Six motor speed controllers must be carried in a row above a drone's deck, with air on both faces, since each passes up to 13.5 A. There is one row on each side of the drone, so we build 60 carriers a year.

The datum is the middle of the row, on the deck's top face. The controllers are boards of 74 × 29 × 1.6 mm, set at a pitch of 32 mm along the row. Each has two 2.7 mm holes on a diagonal: one at +33.5 mm across and +11 mm along from its own middle, the other at the negatives. The deck is 2 mm thick and has 3.4 mm holes at ±33.5 mm across and ±64 mm along, open from below.

The free area is 84 mm across and runs from -110 to +99 mm along the row; just past the +99 mm end, the battery leads cross the deck. Each controller weighs some 15 g, and a landing reaches 3 g. Nothing conductive may touch the boards.

Cooling makes this a ladder and not a tray. The frame is 74 × 196 mm and 4 mm thick, with three openings of 60 × 60 mm under the boards. Twelve posts lift the boards 9 mm off the deck, which leaves 5 mm of air over the bars. The 32 mm pitch leaves 3 mm between boards.

Printed nylon, PA12, insulates and takes thread-forming screws, so no inserts are needed. Six boards weigh 90 g, under 3 N at 3 g, so strength doesn't decide anything. The posts are 6 mm across with 1.7 mm holes for 2.2 mm screws.

Four bosses take 2.9 × 9.5 mm screws from under the deck, in 2.3 mm holes. After 2 mm of deck, 7.5 mm of screw is left, and the bosses are 8 mm high, so the tips stay inside. They also end 1 mm below the posts, clear of the boards. All posts stand upright on a flat frame, and loose powder falls out of the open holes.

The part in FreeCAD (millimetres):

```python
"""Controller rack. A ladder that carries six speed controllers on posts, clear of the deck."""

import FreeCAD as App
import Part
from FreeCAD import Vector

ESC_PITCH = 32
ESC_HOLE = (33.5, 11)
ESC_YS = [(k - 2.5) * ESC_PITCH for k in range(6)]
RACK_H, RACK_BAR, RACK_SCREW_Y = 9, 4, 2 * ESC_PITCH
SIDES = (-1, 1)


def both(values):
    return [s * v for v in values for s in SIDES]


def rounded_plate(width, length, radius, y=0):
    plate = Part.makeBox(width, length, RACK_BAR, Vector(-width / 2, y - length / 2, 0))
    corners = [e for e in plate.Edges if e.BoundBox.ZLength > RACK_BAR / 2]
    return plate.makeFillet(radius, corners)


def cylinders(radius, height, points):
    return [Part.makeCylinder(radius, height, Vector(x, y, 0)) for x, y in points]


ESC_HOLES = [(ESC_HOLE[0], ESC_HOLE[1]), (-ESC_HOLE[0], -ESC_HOLE[1])]
RACK_HOLES = [(x, y) for x in both([ESC_HOLE[0]]) for y in both([RACK_SCREW_Y])]

length = 6 * ESC_PITCH
posts = [(x, y + k) for k in ESC_YS for x, y in ESC_HOLES]

rack = rounded_plate(2 * ESC_HOLE[0] + 7, length + 4, 3)
for k in (-1, 0, 1):
    rack = rack.cut(rounded_plate(2 * ESC_HOLE[0] - 7, 2 * ESC_PITCH - 4, 3, k * 2 * ESC_PITCH))

rack = rack.multiFuse(
    cylinders(3.2, RACK_H - 1, RACK_HOLES) + cylinders(3, RACK_H, posts)
).removeSplitter()

rack = rack.cut(
    cylinders(1.7 / 2, RACK_H, posts) + cylinders(2.3 / 2, RACK_H, RACK_HOLES)
)

result = rack
Part.show(result)
```
